This insulator carries a 10 kV terminal through a transformer's earthed cover, outdoors. Three a transformer, 900 a year.

Heights are from the cover's top face.
- Cover: 10 thick, hole 74. A ring 100 outside, 90 bore and 4 high is the seat, with a rubber gasket inside it.
- Four M10 studs on a 123 circle end at 50. Their clamps press down at 24, from radius 41.5 outward.
- Stem: 12 mm, in a 16 mm paper sleeve from -62 to 213. A crossbar on it, 50 × 25, pulls up at -62 through a 2 mm washer and must not turn.
- A cap 30 across closes the top at 260, on a flat face.

Hot oil from the tank must fill the inside. It withstands 75 kV impulse and 28 kV AC, with at least 120 mm through air to earthed metal. The site's line pulls sideways with 500 N at 287.

Porcelain insulates in rain, sun and hot oil alike. The body is turned and its slot cut before firing, while the clay is soft. Firing distorts it, so the seat under the flange and the top face are ground afterwards.

The air path from cap to stud is over 210 mm; 120 was asked. Three sheds, 114 across on a 62 mm core, keep part of the surface dry in rain.

The flange is 104 across and 20 thick, from the ring to the clamps. Just above its root fillet the line's pull gives 500 × 257 / 23,100 = 5.6 MPa, little for porcelain.

A 70 mm tail passes the cover and keeps the live crossbar 54 mm below it. A slot 26 wide and 8 deep in its end stops the crossbar from turning.

Oil enters by a 6 mm hole at -45 and rises round the sleeve in a 20 mm bore. Above the sleeve this narrows to 13.5, which centres the stem.

The part in build123d (millimetres):

```python
"""HV insulator."""

from build123d import *

UP, DOWN, RIGHT, LEFT, BACK, FRONT = (0, 0, 1), (0, 0, -1), (1, 0, 0), (-1, 0, 0), (0, 1, 0), (0, -1, 0)
STANDING = (Align.CENTER, Align.CENTER, Align.MIN)
HANGING = (Align.CENTER, Align.CENTER, Align.MAX)
SEAL_GAP = 4
HV_SPIGOT = 70
HV_FLANGE_TOP = 24
HV_SHEDS = (96, 155, 214)
HV_SHED_R = 57
HV_CORE_R = 31
HV_TOP = 260
HV_TAIL = 70
HV_INLET_D = 6
HV_INLET_Z = -45
HV_BORE = 20
HV_THROAT = 13.5
HV_SLEEVE_L = 275
HV_SLOT_W = 26
HV_SLOT_Z = -62


def at(x=0, y=0, z=0, way=UP):
    """A place whose z axis points along way."""
    turns = {UP: (0, 0, 0), DOWN: (180, 0, 0), RIGHT: (0, 90, 0), LEFT: (0, -90, 0), BACK: (-90, 0, 0), FRONT: (90, 0, 0)}
    return Location((x, y, z), turns[way])


def turned(*profile):
    """A body of revolution about z from (radius, z) corners; a third number rounds that corner."""
    with BuildPart() as p:
        with BuildSketch(Plane.XZ) as s:
            Polygon(*[c[:2] for c in profile], align=None)
            for r, z, radius in (c for c in profile if len(c) == 3):
                fillet(s.vertices().sort_by_distance((r, z, 0))[0], radius)
        revolve(axis=Axis.Z)
    return p.part


def hv_porcelain(stock=0):
    """From the cover's top face on z = 0. It is fired with stock on its two seats, which are then ground."""
    bore, throat, step, tail, neck = HV_BORE / 2, HV_THROAT / 2, HV_SLOT_Z + HV_SLEEVE_L + 10, HV_SPIGOT / 2, 20
    seat, top = SEAL_GAP - stock, HV_TOP + stock
    profile = [(bore, -HV_TAIL), (tail, -HV_TAIL, 6), (tail, seat), (52, seat, 2), (52, HV_FLANGE_TOP, 2), (HV_CORE_R, HV_FLANGE_TOP, 6)]
    for z, above in zip(HV_SHEDS, (HV_CORE_R, HV_CORE_R, neck)):
        profile += [(HV_CORE_R, z - 6, 4), (HV_SHED_R, z - 6, 2), (HV_SHED_R, z, 3), (above, z + 9, 5)]
    with BuildPart() as p:
        add(turned(*profile, (neck, HV_TOP - 18, 2), (27, HV_TOP - 16, 2), (22, top, 4), (throat, top), (throat, step), (bore, step, 1)))
        with Locations((0, 0, HV_SLOT_Z)):  # the slot for the stem's key
            Box(HV_SPIGOT, HV_SLOT_W, HV_TAIL, align=HANGING, mode=Mode.SUBTRACT)
    return p.part


with BuildPart() as p:
    add(hv_porcelain())
    with Locations(at(z=HV_INLET_Z, way=FRONT)):  # oil rises into the bore through this hole
        Cylinder(HV_INLET_D / 2, HV_SPIGOT, align=STANDING, mode=Mode.SUBTRACT)

result = p.part
```
